Design the end stop for the top of a motor-driven height slide on a wearable arm support. An 8 mm guide rod hangs from the underside of a fixed bar. A plastic bush with a 16 mm flange rides up the rod with the carriage, and at the end of travel its flange must meet the stop 17 mm below the bar. A limit switch normally halts the drive 5 mm earlier, so the stop works only if that fails; the screw then pushes with 280 N, for a moment up to 560 N. It must not scratch the rod. Five a year are needed, for dry indoor use.

The stop is a plain length of NBR tube round the rod, sawn from stock. It needs no tool and no bracket, because the rod centres it and glue holds it to the bar.

The bore is 8.5 mm, a loose fit on the 8 mm rod. The outside is 14 mm, so the 16 mm flange covers the whole end face and does not cut into its edge. The length is the 17 mm between flange and bar.

The end area is π/4 × (14² − 8.5²) = 97 mm², so 280 N presses it with 2.9 MPa. That is hard work for rubber and squeezes it well short of its length, which I accept for a stop behind a limit switch. The 560 N peak doubles the pressure and has to be tried on the first unit.

The model, in CadQuery:

```python
"""Upper buffer. The flange meets it at z = 0; the underside of the bar is at z = 17."""

import cadquery as cq

MAST_X = 196
BLOCK_W = 28
TOP_Z = 1064
BAR_H = 25
ROD_X = 151
ROD_BLOCK_H = 13
TRAVEL = (-25, 125)
RAIL_BAR = 20
RAIL_X = MAST_X + BLOCK_W / 2 + RAIL_BAR / 2
CARRIAGE_Z = 715
TOP_PULLEY = (ROD_X - RAIL_X, 187)
BUSH_FLANGE = 1

UPPER_BUFFER_Z = CARRIAGE_Z + TOP_PULLEY[1] + ROD_BLOCK_H / 2 + BUSH_FLANGE + TRAVEL[1]
outside = 14
bore = 8.5
length = TOP_Z - BAR_H / 2 - UPPER_BUFFER_Z

result = cq.Workplane("XY").circle(outside / 2).circle(bore / 2).extrude(length)
```
